Job: hold the outer ring of an angular-contact bearing, 40 x 80 x 18 mm, in its lug and take the end play out of the worm that turns in it.

Datum is the lug's outer face, 104 mm across and free to be drilled. The bearing lies 8 mm inside it in an 80 mm bore. Only the outer ring may be touched; its face begins at 68.8 mm diameter. The worm's 40 mm end sticks out 10 mm past the lug and turns, and a splined shaft slides into it from this side. A casting wall stands 18 mm in front of the lug. The worm's thrust on the ring reaches 1.1 kN. Everything runs in an oil bath. The play differs from machine to machine and has to be set at fitting. Quantity: 120 a year.

This is a flanged ring, turned from C45 tube so that little is bored away. The 68 mm bore clears the turning worm and the sliding shaft, lets the oil through, and leaves a ring face that meets only the outer race.

A spigot of 79.98 mm, 8 mm long, enters the lug and reaches the bearing. Where the worm still has play with the screws tight, the fitter measures it and turns that much off the flange's seat, which lets the spigot in deeper. The spigot's own end is faced only where the flange stands off the lug, and by no more than that gap, since a shorter spigot adds play. This is cheaper than a set of shims.

The flange is 104 mm across, like the lug, and 8 mm thick. Four M5 screws sit on a 92 mm circle, halfway between the lug's 80 mm bore and the rim, so each 5.5 mm hole has 3.25 mm of flange outside it, and its thread has 3.5 mm of lug on both sides. They share 1.1 kN, under 300 N each. Flange and screw heads together stand 13 mm high, inside the 18 mm available.

The part in CadQuery (millimetres):

```python
"""Worm cap."""

import cadquery as cq

SLIP = 0.02
WORM_LUGS_X = ((1294, 1320), (1520, 1546))
WORM_LUG_D = 104
WORM_SEATS = (WORM_LUGS_X[0][1] - 18, WORM_LUGS_X[1][0])
SCREWS = {4: (0.7, 4.5, 7, 3), 5: (0.8, 5.5, 8.5, 4), 6: (1, 6.6, 10, 5), 8: (1.25, 9, 13, 6), 10: (1.5, 11, 16, 8), 12: (1.75, 13.5, 18, 10), 16: (2, 17.5, 24, 14), 20: (2.5, 22, 30, 17)}

grip = 8
bore = 68
edge = 0.5

spigot = (
    cq.Workplane("XY")
    .circle((80 - SLIP) / 2)
    .extrude(WORM_LUGS_X[0][0] - WORM_SEATS[0])
    .faces("<Z").edges().chamfer(edge)
)

result = (
    cq.Workplane("XY")
    .circle(WORM_LUG_D / 2)
    .extrude(grip)
    .faces(">Z").edges().chamfer(edge)
    .union(spigot)
    .faces(">Z").workplane(origin=(0, 0, 0))
    .hole(bore)
    .faces(">Z").workplane(origin=(0, 0, 0))
    .polarArray(46, 45, 360, 4)
    .hole(SCREWS[5][1])
)
```
